A drone's radio sits on its tail, just below the lowest motor. This part holds the radio and its aerial there. The datum is the tail's upright axis; y points to the wall.

- The tail is a 16 mm laminate tube, which must not be drilled here.
- A potted module, 18 × 18 × 3 mm, has a 2.5 mm high aerial socket. It must be reachable from the front with the housing in place.
- A 4 mm whip aerial hangs down beside the tail and is glued in.
- One 2.4 mm lead leaves to the left.
- Room: the spine begins at y = +14 and propeller blades pass at y = −38. Clamps on the tail end 22 mm above and begin 26 mm below the middle.
- It must pass 920 MHz.
- Rain; 10 a year.

Metal would screen the aerial, so the housing is PA12. Printing makes collar, pocket and lead holes in one piece.

The tail can't be drilled, so the body is a collar with a 16.2 mm bore and a 1.2 mm slit on one side. One M3 screw through a 7 mm thick lug pinches it tight. The wall toward the spine is 2.9 mm thick and bends as the slit closes.

The body is 26 × 40 mm and reaches from y = −19 to +11, which leaves 3 mm to the spine. In front, a pocket 20 × 24 × 9 mm takes the module, its socket and the bend of the aerial's lead. 1.9 mm of wall remains between pocket and tail.

A 4.3 mm hole runs down from the pocket for the whip, and a 2.6 mm hole leads left for the lead. Two 1.7 mm pilot holes above and below the pocket take the screws of a lid.

Rain can creep in along the lead, whose hole is 0.2 mm wider than the lead. In a pocket without a drain it would stand up to 10.7 mm deep, as high as that hole. So a 3 mm hole leads from the pocket's floor straight down to the underside, at x = −6, y = −14.5.

CAD program (FreeCAD, mm):

```python
"""Radio housing. A slit collar on the tail, whose axis is z."""

import FreeCAD as App
import Part
from FreeCAD import Vector

TUBE_D = 16
CLEAR = {2.5: 2.9, 3: 3.4, 4: 4.5}
PILOT = {2.2: 1.7, 2.9: 2.3}  # for thread-forming screws
LEAD_D = 2.4
RADIO_W = 26
RADIO_H = 40
RADIO_Y = (11, -19)
RADIO_ROOM = (20, 9, 24)
RADIO_LUG, RADIO_PINCH, RADIO_LEAD_Y = 7, 16.4, -12
RADIO_SCREWS = (-16, 16)
WHIP_X = 6
WHIP_Y = -14.5
WHIP_D = 4
RADIO_DRAIN, RADIO_DRAIN_D = (-6, -14.5), 3
X, Y, Z = Vector(1, 0, 0), Vector(0, 1, 0), Vector(0, 0, 1)


def block(xs, ys, zs):
    """A box between two limits on each axis, to be added or taken away."""
    return Part.makeBox(*(abs(b - a) for a, b in (xs, ys, zs)), Vector(min(xs), min(ys), min(zs)))


def peg(start, way, d, length):
    """A cylinder from a point along a direction, to be added or taken away."""
    return Part.makeCylinder(d / 2, length, Vector(*start), way)


RADIO_FLOOR = RADIO_Y[1] + RADIO_ROOM[1]

housing = block((-RADIO_W / 2, RADIO_W / 2), RADIO_Y, (-RADIO_H / 2, RADIO_H / 2))
housing = housing.makeFillet(6, [e for e in housing.Edges if e.BoundBox.ZLength > 1 and e.CenterOfMass.y > RADIO_Y[0] - 0.01])

# pinch lug
lug = block((RADIO_W / 2 - RADIO_LUG, RADIO_W / 2 + RADIO_LUG), (-RADIO_LUG / 2, RADIO_LUG / 2), (-RADIO_LUG, RADIO_LUG))
lug = lug.makeFillet(4, [e for e in lug.Edges if e.BoundBox.YLength > 1])
housing = housing.fuse(lug).removeSplitter()

housing = housing.cut([
    peg((0, 0, -RADIO_H), Z, TUBE_D + 0.2, 2 * RADIO_H),
    block((0, RADIO_W), (-0.6, 0.6), (-RADIO_H, RADIO_H)),
    peg((RADIO_PINCH, -RADIO_LUG, 0), Y, CLEAR[3], 2 * RADIO_LUG),
])
housing = housing.cut(block((-RADIO_ROOM[0] / 2, RADIO_ROOM[0] / 2), (RADIO_Y[1], RADIO_FLOOR), (-RADIO_ROOM[2] / 2, RADIO_ROOM[2] / 2)))
housing = housing.cut([peg((0, RADIO_Y[1], z), Y, PILOT[2.2], 7) for z in RADIO_SCREWS])
housing = housing.cut([
    peg((WHIP_X, WHIP_Y, 0), -Z, WHIP_D + 0.3, RADIO_H),
    peg((0, RADIO_LEAD_Y, 0), -X, LEAD_D + 0.2, RADIO_W),
])  # whip and lead
housing = housing.cut(peg((*RADIO_DRAIN, 0), -Z, RADIO_DRAIN_D, RADIO_H))  # drains the pocket

result = housing.removeSplitter()
Part.show(result)
```
